A toothed idler lifts a conveyor chain's return run into the end of a hollow beam. Two plates, one on each side of the beam, hold it. Yours is the one the bolts pass through; its partner is tapped.

Datum is the idler's axis, x toward the beam. The beam is 70 mm wide and 90 high with 4 mm walls. It begins at x = 50, with its underside 33.2 above the axis, and is drilled for M10 at x = 80 and 155, 97.1 up. It rests on a cross member that starts at x = 65 with its top at the same 33.2. The idler's axle has ends 16 mm in diameter.

The chain presses the idler down with up to 3 kN, shared by both plates. Dusty bay, 108 a year.

This plate hangs the axle below and ahead of the beam, so it is a bent arm in outline but flat in section: 10 mm S355, laser-cut, drilled and zinc-plated.

Its broad end runs to x = 180 and is 86 mm high, nearly the beam's whole side. The bolts then press on the beam's top and bottom walls and cannot dent the thin side, so no sleeves are needed. The lower edge sits 2 mm above the cross member and slopes down to the axle only ahead of it.

The axle seat is 16.25 mm and the two bolt holes are 11. With 1.5 kN acting 117 mm from the bolts' middle, the nearer bolt takes about 3 kN, some 53 MPa in an M10. Corners are rounded to 6 mm.

CAD program (CadQuery, mm):

```python
"""Snub plate."""

import math
import cadquery as cq

SIDES = (-1, 1)
CROSS_TOP = 140
CHAIN_PITCH = 25.4
CHAIN_Z = 253
IDLER_TEETH = 12
IDLER_R = CHAIN_PITCH / 2 / math.sin(math.pi / IDLER_TEETH)
IDLER_Z = CHAIN_Z - IDLER_R
SNUB_ROOM = 50  # from the idler that leads the return run into the beam, on to the beam's end
STRAND_H = 90  # the chain returns inside it
STRAND_Z = CROSS_TOP + STRAND_H / 2
RETURN_Z = IDLER_Z - IDLER_R + 1  # the chain's middle inside the beam
SNUB_Z, SNUB_T, SNUB_BOLTS, SNUB_NOSE, SNUB_LAP, SNUB_SPIGOT_D = RETURN_Z - IDLER_R, 10, (80, 155), 25, 86, 16


def snub_outline():
    """About the idler's axis. It laps the beam's whole side, so that the bolts press on the top and bottom walls and need no sleeves."""
    low, high = (STRAND_Z - SNUB_Z + s * SNUB_LAP / 2 for s in SIDES)
    nose, end = SNUB_NOSE, SNUB_BOLTS[1] + SNUB_NOSE
    return [(-nose, -nose), (nose, -nose), (SNUB_ROOM + SNUB_T, low), (end, low), (end, high), (SNUB_ROOM, high), (-nose, nose)]


result = (
    cq.Workplane("XY")
    .polyline(snub_outline())
    .close()
    .extrude(SNUB_T)
    .edges("|Z")
    .fillet(6)
    .faces(">Z")
    .workplane(origin=(0, 0, 0))
    .hole(SNUB_SPIGOT_D + 0.25)
    .faces(">Z")
    .workplane(origin=(0, 0, 0))
    .pushPoints([(u, IDLER_Z - SNUB_Z) for u in SNUB_BOLTS])
    .hole(11)
)
```
